The hub joins two folding blades to a drone's motor.

- Datum: rotor axis and the motor's top face.
- Motor: a centring stub just under Ø4, 2 mm high, and two M3 threads 6 mm each side of the axis.
- Blades: pivots 19 mm each side of the axis. Each eye is 6 mm thick and 11 mm wide, with a 5.4 mm bore, and reaches 6.5 mm inward from its pivot. Beyond the eye, the blade's root is 10.4 mm wide.
- A 1 mm plastic washer lies under each eye, and a wave washer that works at 0.5 mm lies above it.
- A flat cap plate closes the top, held by an M3 screw at each pivot and by the two motor screws.
- Each blade pulls outward with 335 N at 5,500 rpm. Drive torque is 0.37 N m.
- Blades must fold at least 90° either way, then meet a stop.
- 400 a year.

The pull of the blades decides this part. Each eye turns on a post 5.2 mm across, drilled and tapped for M3. If the cap gave no help, 335 N at 4 mm above the plate would bend the post to 335 × 4 / 12.3 = 109 MPa. 6061-T6 yields at about 275 MPa, and the cap holds the post's top as well.

Posts and centre block are both 7.5 mm high: 6 for the eye, 1 and 0.5 for the washers. The cap lies flat on all three, so tightening its screws can't jam a blade.

The block is 21 × 12.5 mm. It leaves 2 mm in front of each eye, and its rounded corners stop the blade's root after 118° of folding. The 2.5 mm base plate tapers to 10.4 mm at its ends.

Two screws off the axis carry the torque, 370 / 12 = 31 N each. Plate, posts and block are milled from one bar in two set-ups, then anodised.

CAD program (CadQuery, mm):

```python
"""Propeller hub. The lower plate, with a post for each blade and the block between them that stops their folding."""

import cadquery as cq

CLEAR = {2: 2.4, 2.5: 2.9, 3: 3.4, 4: 4.5}
BEARING = (4, 11, 4)  # the motor's bearing; only its bore is used here, the nominal size of the centring stub
HUB_SCREW_X = 6
PIVOT_X = 19
HUB_W = 12.5
ROOT_W = 10.4
EYE_T = 6
HUB_T = 2.5
HUB_GAP = EYE_T + 1.5
POST_D = 5.2
SPACER_L, SPACER_R = 21, 2

plate = (
    cq.Workplane("XY")
    .moveTo(-PIVOT_X, ROOT_W / 2)
    .lineTo(-10, HUB_W / 2)
    .lineTo(10, HUB_W / 2)
    .lineTo(PIVOT_X, ROOT_W / 2)
    .threePointArc((PIVOT_X + ROOT_W / 2, 0), (PIVOT_X, -ROOT_W / 2))
    .lineTo(10, -HUB_W / 2)
    .lineTo(-10, -HUB_W / 2)
    .lineTo(-PIVOT_X, -ROOT_W / 2)
    .threePointArc((-PIVOT_X - ROOT_W / 2, 0), (-PIVOT_X, ROOT_W / 2))
    .close()
    .extrude(HUB_T)
)

spacer = (
    cq.Workplane("XY", origin=(0, 0, HUB_T))
    .rect(SPACER_L, HUB_W)
    .extrude(HUB_GAP)
    .edges("|Z")
    .fillet(SPACER_R)
)

posts = (
    cq.Workplane("XY", origin=(0, 0, HUB_T))
    .pushPoints([(PIVOT_X, 0), (-PIVOT_X, 0)])
    .circle(POST_D / 2)
    .extrude(HUB_GAP)
)

hub = (
    plate.union(spacer)
    .union(posts)
    .faces("<Z")
    .workplane(origin=(0, 0, 0))
    .pushPoints([(PIVOT_X, 0), (-PIVOT_X, 0)])
    .hole(3)
    .faces("<Z")
    .workplane(origin=(0, 0, 0))
    .pushPoints([(HUB_SCREW_X, 0), (-HUB_SCREW_X, 0)])
    .hole(CLEAR[3])
    .faces("<Z")
    .workplane(origin=(0, 0, 0))
    .hole(BEARING[0])
)

result = hub
```
